Water drips at 1 to 3 ml a minute from one nozzle in a cleaning robot's belly, and this part spreads it evenly to four 6 mm felt plugs that lead down through the mop plate to the pad. With the nozzle as origin and the plate's top as height zero, the plugs are 10.5 mm behind it, at 25 and 75 to each side, and stand 0.5 mm proud. The nozzle's tip is 5.4 mm up, but the plate can rise by 2; a rib crosses the plate 15 mm ahead, and a magnet boss and two springs begin 16.5 behind. It stays wet for long spells, and 100,000 are made a year.

A straight strip would feed the inner plugs over 25 mm and the outer ones over 75, and the inner pair would take most of the water. The wick therefore forks twice. From the nozzle it runs 50 mm to each side, 10.5 back, and then 25 inward or outward, so every plug is 85.5 mm away.

Felt draws the water along without channels that must stay level or could clog. It must be a polyester wicking felt, since wool rots when it stays wet. All arms are 6 mm wide, as wide as the plugs, and the ends run 4 mm past the plugs' centres to cover them fully. The thickness is 3 mm: with the plate fully raised the nozzle's tip is 3.4 above it, so 0.4 remains.

The outline is flat and of one thickness, 158 × 16.5 mm overall, so it is cut from sheet with a steel-rule die. Its corners are rounded to 0.5 mm.

The part in build123d (millimetres):

```python
"""Wick. The nozzle is at (0, 70), +y points behind it, and z = 0 is the plate's top."""

from build123d import *

NOZZLE_AT = (0, 70)
WICK_WIDTH = 6
WICK_WALL = 3
DRIPS_X = (25, 75)
DRIP_Y = 80.5


def outline(*corners):
    """A polygon; a third number rounds that corner."""
    with BuildSketch() as sketch:
        Polygon(*[c[:2] for c in corners], align=None)
        for x, y, r in (c for c in corners if len(c) > 2):
            fillet(sketch.vertices().sort_by_distance((x, y, 0))[0], r)
    return sketch.sketch


def rounded(shape, r):
    with BuildSketch() as sketch:
        add(shape)
        fillet(sketch.vertices(), r)
    return sketch.sketch


def face_up(sketch):
    face = sketch.faces()[0]
    return face if face.normal_at().Z > 0 else -face


def straight(sketch, z0, z1):
    return Solid.extrude(face_up(sketch), (0, 0, z1 - z0)).translate((0, 0, z0))


def wick_outline(out=0):
    """It forks twice, so that the way from the nozzle is as long to each of the four drips."""
    half, feed, fork, (inner, outer) = WICK_WIDTH / 2 + out, NOZZLE_AT[1], sum(DRIPS_X) / 2, DRIPS_X
    side = [(fork + half, feed - half), (fork + half, DRIP_Y - half), (outer + half + 1, DRIP_Y - half), (outer + half + 1, DRIP_Y + half), (inner - half - 1, DRIP_Y + half), (inner - half - 1, DRIP_Y - half), (fork - half, DRIP_Y - half), (fork - half, feed + half)]
    return rounded(outline(*side, *[(-x, y) for x, y in side[::-1]]), 0.5)


with BuildPart() as wick:
    add(straight(wick_outline(), 0, WICK_WALL))

result = wick.part
```
